This is the fixed inner piece of a drone's arm, which carries a rotor's 120 N of lift, acting 600 mm from the craft's centre, into the body. Along its axis from that centre, two 12 mm wide clamps of 35 mm bore hold it at 110 and 164 mm, and a 22 mm leg is welded on from below at 190 mm. A hinge block's socket, 35.1 mm in bore, covers it from 255 mm to the socket's floor at 279 mm and is glued and held by two 4 mm blind rivets, above and below, at 266 mm. A soft braided cable sleeve that swells to 29 mm runs through it. The yearly need is 1,200.

The clamps and socket fix the outside at 35 mm, so wall and length are what I choose. A 2 mm wall leaves a 31 mm bore, 1 mm clear all round the swollen sleeve. Only the rivets' tails reach further in, by about 3 mm, and there the braid gives. Bending is worst at the outer clamp's edge: 120 N x 430 mm / 1,620 mm³ = 32 MPa. The weld beside it sees 30 MPa, which 6061 can bear even after welding has softened it.

The tube runs from 100 mm, just inside the inner clamp, to the socket's floor at 279 mm. It is sawn square and has no cut at the leg. The 4.1 mm rivet holes are drilled after welding, so that weld distortion does not tilt the hinge.

CAD program (FreeCAD, mm):

```python
"""Stub A."""

import FreeCAD as App
import Part
from FreeCAD import Vector

FOLD_R = 300
TUBE_D = 35
STUB_IN, STUB_WALL = 100, 2       # inner end of a stub from the centre, and its wall
ROOT_BLOCK = 19
ROOT_RIVET = 34
SOCKET_FLOOR = 2
RIVET_HOLE = 4.1
Z = Vector(0, 0, 1)


def rod(d, start, way, length):
    return Part.makeCylinder(d / 2, length, Vector(*start), way)


STUB_OUT = FOLD_R - ROOT_BLOCK - SOCKET_FLOOR


def make_stub_a():
    length = STUB_OUT - STUB_IN
    tube = rod(TUBE_D, (0, 0, 0), Z, length).cut(
        rod(TUBE_D - 2 * STUB_WALL, (0, 0, 0), Z, length))
    # lay the tube along x, with its seams at the side, clear of the rivet hole
    tube.Placement = App.Placement(Vector(STUB_IN, 0, 0), App.Rotation(Vector(1, 1, 1), 120))
    return tube.cut(rod(RIVET_HOLE, (FOLD_R - ROOT_RIVET, 0, TUBE_D), -Z, 2 * TUBE_D))


result = make_stub_a()
Part.show(result)
```
